Please design the steering arm of a small RC servo. Heights are from the top of the servo's case.

- Output shaft: 25-tooth spline, 5.9 mm across, from 1.2 to 3.8, with an M2.5 thread 4.6 deep in its end
- Fixing screw: M2.5 × 12, with a 6.5 mm washer and a spring ring, 1.1 mm together
- Ball stud: 4.5 mm ball, its centre 16 mm from the shaft's axis at −7.5; its shoulder is 4.3 mm above that centre, under an M2.5 thread 6 mm long
- Case beside the ball: up to 6.6 mm from the shaft's axis

The arm swings 45° each way from square to the case. The link pulls and pushes the ball with 10 N. Owners fit the arm by hand, with up to 30 N, and lose it in crashes, so it should be cheap and tough. Outdoor use; 100,000 a year, plus spares.

The ball hangs 9.9 mm below the middle of the blade, so the link twists the arm as well as bending it: 10 × 9.9 = 99 N·mm. Next to the end boss the blade is 5.4 × 2.7 mm, and the twist gives about 10 MPa. Unfilled PA6 carries that and gives before it breaks.

The underside runs 1 mm above the case. A coned nose drops 4.2 mm from the end boss to meet the stud's shoulder. With the blade it offers 6.9 mm of depth for the stud, and its thread is tapped after moulding.

The screw sets the hub's height. At 9.8 mm, the M2.5 × 12 enters the shaft by 3.9 mm and stops short of the thread's end. The hub is 8.5 mm across, so the washer seats fully.

A heel, 6.2 mm high, braces the blade against the hub. A pocket from below cores it out, to avoid a thick lump. Pocket, spline socket and nose all face downward, so one mould half forms them.

The part in CadQuery (millimetres):

```python
"""Arm. Its origin is on the shaft's axis at the arm's underside, 1 mm above the case, with Z upward.

ARM_Z and the spline's two heights are from the servo's base, 30.4 mm below the top of the case.
"""

from math import acos, cos, pi, radians, sin, tan
import cadquery as cq

DRAFT = 0.5
EDGE_R = 0.3
FLOOR_R = 0.25

DRAWN = 0.02
# the standard 25-tooth servo spline, 5.9 across
MODULE, COUNT, SHIFT, ANGLE = 0.22, 25, -0.1, 30
SPLINE_LOW, SPLINE_HIGH = 31.6, 34.2
THREAD_D = 2.5
ARM_Z, ARM_R, ARM_T = 31.4, 16, 2.7
HUB_D, HUB_H, HUB_HOLE = 8.5, 9.8, 2.7
ARM_ROOT_W, ARM_TIP_W = 8.2, 4.8
HEEL_L, HEEL_H = 7, 6.2  # the step that braces the arm against its hub
POCKET_X, POCKET_L, POCKET_W, POCKET_H = 4.9, 1.6, 4.2, 4.7  # cores the heel
BOSS_D, NOSE_D, CONE_H, NOSE_H = 6.0, 4.4, 2.2, 4.2


def tip_radius(shift):
    return MODULE * (COUNT / 2 + shift + 1)


def root_radius(shift):
    return MODULE * (COUNT / 2 + shift - 1.25)


def toothed(shift):
    """The outline of a gear, with one tooth on +X."""
    pitch, pressure = MODULE * COUNT / 2, radians(ANGLE)
    base = pitch * cos(pressure)
    thickness = MODULE * (pi / 2 + 2 * shift * tan(pressure)) - DRAWN
    root, tip = root_radius(shift), tip_radius(shift)
    middle = 0.6 * root + 0.4 * tip

    def polar(radius, turn):
        return radius * cos(turn), radius * sin(turn)

    def flank(radius, side, tooth):
        roll = acos(base / radius)
        half = thickness / (2 * pitch) + tan(pressure) - pressure - tan(roll) + roll
        return polar(radius, 2 * pi * tooth / COUNT + side * half)

    outline = cq.Workplane("XY").moveTo(*flank(root, -1, 0))
    for k in range(COUNT):
        outline = (
            outline.threePointArc(flank(middle, -1, k), flank(tip, -1, k))
            .threePointArc(polar(tip, 2 * pi * k / COUNT), flank(tip, 1, k))
            .threePointArc(flank(middle, 1, k), flank(root, 1, k))
            .threePointArc(polar(root, 2 * pi * (k + 0.5) / COUNT), flank(root, -1, k + 1))
        )
    return outline.close()


def tapered_blade(length, height):
    """The arm's tapering plan, from the shaft's axis out to a length."""
    end_w = ARM_ROOT_W + (ARM_TIP_W - ARM_ROOT_W) * length / ARM_R
    return (
        cq.Workplane("XY")
        .polyline([(0, -ARM_ROOT_W / 2), (length, -end_w / 2), (length, end_w / 2), (0, ARM_ROOT_W / 2)])
        .close()
        .extrude(height, taper=DRAFT)
    )


def arm_hollows():
    """The socket for the 25-tooth spline, the screw's hole, and the pocket in the heel."""
    socket = toothed(SHIFT + 0.1).extrude(SPLINE_HIGH - ARM_Z)
    lead_in = cq.Solid.makeCone(tip_radius(SHIFT) + 0.15, root_radius(SHIFT) - 0.05, 0.5)
    screw_hole = cq.Solid.makeCone(HUB_HOLE / 2 + HUB_H * tan(radians(DRAFT)), HUB_HOLE / 2, HUB_H)
    pocket = (
        cq.Workplane("XY", origin=(POCKET_X, 0, 0))
        .placeSketch(cq.Sketch().rect(POCKET_L, POCKET_W).vertices().fillet(2 * FLOOR_R))
        .extrude(POCKET_H, taper=2 * DRAFT)
    )
    return socket.union(cq.Workplane(obj=lead_in)).union(cq.Workplane(obj=screw_hole)).union(pocket)


hub = (
    cq.Workplane("XY")
    .circle(HUB_D / 2)
    .extrude(HUB_H, taper=DRAFT)
    .faces(">Z")
    .edges()
    .fillet(EDGE_R)
)

arm = (
    hub.union(tapered_blade(ARM_R, ARM_T))
    .union(tapered_blade(HEEL_L, HEEL_H))
    .edges("|Y")
    .edges(">Z")
    .fillet(2 * EDGE_R)
)

boss = (
    cq.Workplane("XZ", origin=(ARM_R, 0, 0))
    .polyline(
        [
            (0, -NOSE_H),
            (NOSE_D / 2 - 0.03, -NOSE_H),
            (NOSE_D / 2, -CONE_H),
            (BOSS_D / 2, 0),
            (BOSS_D / 2 - 0.03, ARM_T),
            (0, ARM_T),
        ]
    )
    .close()
    .revolve(360, (0, 0, 0), (0, 1, 0))
)
thread_hole = cq.Workplane("XY", origin=(ARM_R, 0, 0)).circle(THREAD_D / 2).extrude(HUB_H, both=True)

result = arm.union(boss).cut(thread_hole).cut(arm_hollows())
```
